- Carries one battery pack under a drone; the same part serves left and right. 4 a year.
- Pack: 56 wide, 67 high, 170 long, 1.32 kg, slid in from behind without tools.
- Datum: centre of four M4 screws at (±22, ±60) on the frame's underside, y rearward. The pack's axis is 45.5 below.
- Gate, a separate part 8 thick: front face at y = 88; it hinges on an M3 bolt at y = 92, 84.5 below, with a knuckle 30 wide.
- On the gate: an M4 thumb screw at x = 38.5, 33.5 below; opposite, a lug 7 high, 23.5 below, standing 3.3 out from x = −31.5. The lug alone must hold if the screw is forgotten.
- The gate's foam is 9 thick when shut.
- Speed controllers above need air, and a key to screws at (±3, ±26) and (±27, ±26).
- Two 5 mm leads to the drone's arming key (its main disconnect) cross between the left sleeve and the frame, at y = 42 and 48. The sleeve must grip them.
- Load at 15 g: 200 N.
- Rain.

A sleeve with a spring catch, hinge and bosses in one is a job for powder printing, and PA12 is tough enough to flex.

The sleeve is 63 x 75 x 182 mm. Its bay of 59 x 70 leaves 3 mm for foam tape, and the side walls are 2 mm. The front is closed but for a window. The length adds up: 3 mm of front wall, 170 of pack, 9 of squeezed foam.

Four bosses hold the sleeve 8 mm below the frame. Through that gap and the 28 mm windows air reaches the plate that cools the controllers, and 4 mm holes pass the key.

The catch is a tongue 3 mm thick and 16 wide. Its eye drops over the gate's lug when the gate is pushed shut. If it alone holds the pack, the levers about the hinge put 200 x 39/61 = 128 N on it, and the 24 mm² beside the eye see 5 MPa. A finger lifts it.

On the other flank a boss 12 mm deep takes a headed M4 insert. The gate clamps on the insert's head, so tightening can't pull it out. Its hole is 5.6 mm, so the 6 mm knurl melts 0.2 mm into the plastic all round. In a hole as wide as the knurl it would have nothing to melt into: the insert would turn with the screw, or come out under the pack's load.

CAD program (FreeCAD, mm):

```python
"""Pack holder. A sleeve along y, the same print on both sides; the origin is the middle of its front face.
The eye of its sprung catch drops over the gate's lug, and holds the pack alone at 15 g (128 N, 5 MPa beside the eye); a finger lifts it with 10 N."""

import math

import FreeCAD as App
import Part
from FreeCAD import Vector

X, Y, Z = App.Vector(1, 0, 0), App.Vector(0, 1, 0), App.Vector(0, 0, 1)
SIDES = (-1, 1)
M3, M4 = 3, 4
INSERT_L = {M3: 5, M4: 6}  # heat-set inserts, in holes 1 mm over the thread and 2 to 3 mm deeper
BOND = 0.2  # clearance round the head of the thumb screw's insert, on each side
BOX_Z = 400
PLATE_T = 2
BELLY_Z = BOX_Z - PLATE_T
ESC_Y = 117
ESC_SCREWS = (26, 12)
PACK, PACK_X, PACK_Z, PACK_PLAY = (56, 170, 67), 102, 352.5, 3
HOLDER_W, HOLDER_H, HOLDER_R, HOLDER_FRONT, HOLDER_END = 63, 75, 6, -94, 3
HOLDER_WINDOW = (44, 56)
HOLDER_SCREWS, HEX_KEY_HOLE = (22, 60), 4
GATE_T = 8
HINGE_Z, HINGE_R, HINGE_HOLE, HINGE_HALF, KNUCKLE_HALF, HINGE_PLAY = -39, 4, 3.3, 22, 15, 0.3
LATCH_AT = (38.5, 12)
LATCH_D = 14
LATCH_BOSS = 12
LATCH_INSERT, LATCH_INSERT_HEAD = (6, 8), (8, 1)  # headed heat-set insert, flush with the boss
LATCH_HOLE = 5.6  # under the insert's knurl, which melts into the rest
CATCH_Z, CATCH_W, CATCH_T, CATCH_GAP, CATCH_ROOT, CATCH_ARM, CATCH_TAB = 22, 16, 3, 0.8, 8, 28, 12  # safety catch, opposite the thumb screw
LUG_W = 7
LUG_PLAY = 0.5
PAD_T, PAD_SQUEEZE = 12, 3  # it clamps packs from 168 to 173 long
HOLDER_L = HOLDER_END + PACK[1] + PAD_T - PAD_SQUEEZE
PACK_LEAD_D = 5
KEY_AT = (-212, 45, 300)
KEY_LEAD_GAP, KEY_RIB_X = 4.7, 18


def four(x, y):
    return [(a * x, b * y) for a in SIDES for b in SIDES]


def rounded_rectangle(centre, u, v, width, height, radius):
    """Wire round centre, with its width along u and its height along v."""
    a, b, r = width / 2, height / 2, radius
    c = r * (1 - math.sqrt(0.5))

    def p(x, y):
        return centre + u * x + v * y

    curves = [
        Part.LineSegment(p(r - a, -b), p(a - r, -b)),
        Part.Arc(p(a - r, -b), p(a - c, c - b), p(a, r - b)),
        Part.LineSegment(p(a, r - b), p(a, b - r)),
        Part.Arc(p(a, b - r), p(a - c, b - c), p(a - r, b)),
        Part.LineSegment(p(a - r, b), p(r - a, b)),
        Part.Arc(p(r - a, b), p(c - a, b - c), p(-a, b - r)),
        Part.LineSegment(p(-a, b - r), p(-a, r - b)),
        Part.Arc(p(-a, r - b), p(c - a, c - b), p(r - a, -b)),
    ]
    return Part.Wire([curve.toShape() for curve in curves])


def latch_outline(y):
    x, z = LATCH_AT
    r, wall = LATCH_D / 2, HOLDER_W / 2 - 1
    sides = Part.makePolygon([Vector(x, y, z + r), Vector(wall, y, z + r), Vector(wall, y, z - r), Vector(x, y, z - r)])
    end = Part.Arc(Vector(x, y, z - r), Vector(x + r, y, z), Vector(x, y, z + r)).toShape()
    return Part.Face(Part.Wire(sides.Edges + [end]))


top, roof, hinge_y = HOLDER_H / 2, BELLY_Z - PACK_Z, HOLDER_L + GATE_T / 2
flank, root, tip = -HOLDER_W / 2, HOLDER_L - CATCH_ARM, HOLDER_L + GATE_T + CATCH_TAB
inner, outer = flank - CATCH_GAP, flank - CATCH_GAP - CATCH_T
bosses = [(x, y - HOLDER_FRONT) for x, y in four(*HOLDER_SCREWS)]

holder = Part.Face(rounded_rectangle(Vector(0, 0, 0), X, Z, HOLDER_W, HOLDER_H, HOLDER_R)).extrude(Y * HOLDER_L)
holder = holder.makeChamfer(1.5, [e for e in holder.Edges if abs(e.CenterOfMass.y) < 1e-4])

added = [Part.makeCylinder(6, roof - top + 1, Vector(x, y, top - 1)) for x, y in bosses]
for s in SIDES:
    corner = Vector(s * KEY_RIB_X - 3, KEY_AT[1] - HOLDER_FRONT - 1.5 * PACK_LEAD_D, top - 1)
    added.append(Part.makeBox(6, 3 * PACK_LEAD_D, roof - KEY_LEAD_GAP - top + 1, corner))  # ribs that grip the arming key's two leads against the frame

added.append(latch_outline(HOLDER_L - LATCH_BOSS).extrude(Y * LATCH_BOSS))  # boss for the thumb screw

# catch, with a lead-in at its tip
points = [(flank, root - CATCH_ROOT - CATCH_T), (flank, root), (inner, root + CATCH_GAP), (inner, tip - CATCH_T), (inner - CATCH_T / 2, tip), (outer, tip), (outer, root - CATCH_ROOT)]
outline = Part.makePolygon([Vector(x, y, CATCH_Z - CATCH_W / 2) for x, y in points + points[:1]])
catch = Part.Face(outline).extrude(Z * CATCH_W)
# its eye
eye = rounded_rectangle(Vector(outer - 1, HOLDER_L + GATE_T / 2, CATCH_Z), Y, Z, GATE_T + 2 * LUG_PLAY, LUG_W + 2 * LUG_PLAY, LUG_PLAY)
added.append(catch.cut(Part.Face(eye).extrude(X * (CATCH_T + 2))))

# knuckles
for x in KNUCKLE_HALF + HINGE_PLAY, -HINGE_HALF:
    low, high = Vector(x, hinge_y, HINGE_Z - HINGE_R), Vector(x, hinge_y, HINGE_Z + HINGE_R)
    sides = Part.makePolygon([high, Vector(x, HOLDER_L - 24, HINGE_Z + HINGE_R), Vector(x, HOLDER_L - 24, -top), Vector(x, HOLDER_L - 6, HINGE_Z - HINGE_R), low])
    end = Part.Arc(low, Vector(x, hinge_y + HINGE_R, HINGE_Z), high).toShape()
    knuckle = Part.Face(Part.Wire(sides.Edges + [end])).extrude(X * (HINGE_HALF - KNUCKLE_HALF - HINGE_PLAY))
    added.append(knuckle.cut(Part.makeCylinder(HINGE_HOLE / 2, HINGE_HALF, Vector(x - 1, hinge_y, HINGE_Z), X)))

holder = holder.multiFuse(added).removeSplitter()

pack_w, pack_h = PACK[0] + PACK_PLAY, PACK[2] + PACK_PLAY
holder = holder.cut(Part.Face(rounded_rectangle(Vector(0, HOLDER_END, 0), X, Z, pack_w, pack_h, 4)).extrude(Y * HOLDER_L))

# lead-in
spread = 1.5 * math.tan(math.radians(30))
holder = holder.cut(Part.makeLoft([
    rounded_rectangle(Vector(0, HOLDER_L - 1.5, 0), X, Z, pack_w, pack_h, 4),
    rounded_rectangle(Vector(0, HOLDER_L, 0), X, Z, pack_w + 2 * spread, pack_h + 2 * spread, 4 + spread),
], True, True))

holes = [Part.Face(rounded_rectangle(Vector(0, -1, 0), X, Z, *HOLDER_WINDOW, 12)).extrude(Y * (HOLDER_END + 2))]
for y in -2 * ESC_SCREWS[0], 0, 2 * ESC_SCREWS[0]:
    window = rounded_rectangle(Vector(0, y - HOLDER_FRONT, -top - 1), X, Y, 28, 28, 8)
    holes.append(Part.Face(window).extrude(Z * (HOLDER_H + 2)))  # cooling windows
for across in ESC_Y - PACK_X - ESC_SCREWS[1], ESC_Y - PACK_X + ESC_SCREWS[1]:
    for x, y in four(across, ESC_SCREWS[0]):
        holes.append(Part.makeCylinder(HEX_KEY_HOLE / 2, HOLDER_H + 2, Vector(x, y - HOLDER_FRONT, -top - 1)))  # a key reaches the speed controller's screws
for x, y in bosses:
    holes.append(Part.makeCylinder((M4 + 1) / 2, INSERT_L[M4] + 3, Vector(x, y, roof), -Z))

latch = Vector(LATCH_AT[0], HOLDER_L, LATCH_AT[1])
holes.append(Part.makeCylinder(LATCH_HOLE / 2, LATCH_INSERT[1] + 2, latch, -Y))
holes.append(Part.makeCylinder(LATCH_INSERT_HEAD[0] / 2 + BOND, LATCH_INSERT_HEAD[1], latch, -Y))
for hole in holes:
    holder = holder.cut(hole)

result = holder.removeSplitter()
Part.show(result)
```
